Where a square column meets its round base flange, four of these parts brace the joint, one on the middle of each face. The column is a 180 mm tube, and its lowest 220 mm are welded and machined together with the flange as one unit. Bolts on a 390 mm circle hold the flange down. Two of them stand right in line with a brace, and a 24 mm socket of about 33 mm outside diameter must go over their heads. A long arm on top of the column loads the foot with a steady 6 kN m, always toward the same face, while the machine jolts over ruts outdoors. The yearly need is 240.

A flat triangle is enough here, laser-cut from 8 mm S355 and welded on both sides. It is 200 mm high, so it stays within the 220 mm that are machined with the flange.

The foot reaches 78 mm out, to 168 mm from the column's axis. The socket comes in to 195 − 16.5 = 178.5, which leaves 10 mm. Suppose the two braces in the arm's plane took the whole moment. Their feet, centred 135 mm from the axis, would each carry 6,000 / 0.27 = 22 kN on 66 x 8 mm, or 42 MPa. That leaves ample room for jolts and for fatigue at the welds.

The inner corner is cut off by 12 mm to pass over the weld between tube and flange. Both tips end in 15 mm wide noses instead of points, which would burn away in welding.

CAD program (FreeCAD, mm):

```python
"""Gusset."""

import FreeCAD as App
import Part
from FreeCAD import Vector

GUSSET = (78, 200, 8)

reach, height, t = GUSSET
corners = [(12, 0), (reach, 0), (reach, 15), (15, height), (0, height), (0, 12)]
points = [Vector(x, y, -t / 2) for x, y in corners]
outline = Part.makePolygon(points + [points[0]])
gusset = Part.Face(outline).extrude(Vector(0, 0, t))

result = gusset
Part.show(result)
```
